Three of these carry the phases of a 30 A, 480 V cord plug from the socket to the cord's wires. Lengths are measured from the shoulder by which the contact is held.

- Socket sleeve: takes a 6 mm pin, 45 mm long.
- Retainer: 12.5 mm thick, bears on the front of the shoulder, hole 6.2 mm.
- Carrier pocket behind the shoulder: 11.2 mm wide at its floor, 20.3 mm deep, 11.5 mm wide near the front. Water must not pass; a 9 x 1.5 O-ring is available.
- Wire: 12 to 8 AWG, stranded, from behind through a funnel centred 1 mm off the pocket's axis.
- Clamping: two M4 x 10 set screws, 9 and 15.5 mm behind the shoulder, from the side away from that offset.
- Withdrawal pull: 150 N.
- 90,000 a year.

One piece from socket to wire means no joint between them to heat up. It is turned from free-cutting brass C360, then cross-drilled and tapped, which suits 90,000 a year.

The shank is 57.5 mm long: 12.5 mm through the retainer and 45 mm for the socket. At 6 mm it carries 30 / 28.3 = 1.06 A/mm². Its nose is rounded to find the sleeve.

The barrel is 11 mm across and 20 mm long, which leaves 0.3 mm of end play in the pocket. The wire bore is 4.5 mm wide and 15 mm deep. Because it follows the funnel 1 mm off centre, the wall on the screws' side is 4.25 mm, a full diameter of M4 thread.

The O-ring sits in a groove 9.2 mm across and 2 mm wide, ahead of the bore's drill point, and is squeezed by about 23%.

The model, in build123d:

```python
"""Phase pin."""

from build123d import *

PIN_L = 45
PHASE_D = 6
RETAINER_T = 8.5
SLEEVE_L = 4
NOSE_L, NOSE_DROP, NOSE_R = 3, 1.7, 6
BARREL_D, BARREL_L, WIRE_D, WIRE_DEPTH, EDGE = 11, 20, 4.5, 15, 0.5  # for 12 to 8 AWG
WIRE_X = -1  # off centre, which leaves the terminal screws a diameter of thread
TERMINAL_D = 4
TERMINAL_ZS = (-9, -15.5)
PIN_SEAL_Z = -2
NECK_D = 9.2
NECK_W = 2
SHANK_L = PIN_L + RETAINER_T + SLEEVE_L
DRILL_POINT = 0.3
d = PHASE_D

r, barrel_r, wire_r, floor = d / 2, BARREL_D / 2, WIRE_D / 2, WIRE_DEPTH - BARREL_L
with BuildPart() as pin:
    with BuildSketch(Plane.XZ):
        with BuildLine():
            Polyline((r - NOSE_DROP, SHANK_L), (0, SHANK_L), (0, -BARREL_L), (barrel_r - EDGE, -BARREL_L),
                     (barrel_r, EDGE - BARREL_L), (barrel_r, -0.2), (barrel_r - 0.2, 0), (r, 0), (r, SHANK_L - NOSE_L))
            RadiusArc((r, SHANK_L - NOSE_L), (r - NOSE_DROP, SHANK_L), -NOSE_R)
        make_face()
        with Locations((barrel_r, PIN_SEAL_Z)):
            Rectangle(BARREL_D - NECK_D, NECK_W, mode=Mode.SUBTRACT)
    revolve(axis=Axis.Z)
    with BuildSketch(Plane.XZ):
        with Locations((WIRE_X, 0)):
            Polygon((0, -BARREL_L), (wire_r + EDGE, -BARREL_L), (wire_r, EDGE - BARREL_L), (wire_r, floor),
                    (0, floor + DRILL_POINT * WIRE_D), align=None)
    revolve(axis=Axis((WIRE_X, 0, 0), (0, 0, 1)), mode=Mode.SUBTRACT)
    with BuildSketch(Plane.YZ):
        with Locations(*[(0, z) for z in TERMINAL_ZS]):
            Circle(TERMINAL_D / 2)
    extrude(amount=BARREL_D, mode=Mode.SUBTRACT)

result = pin.part
```
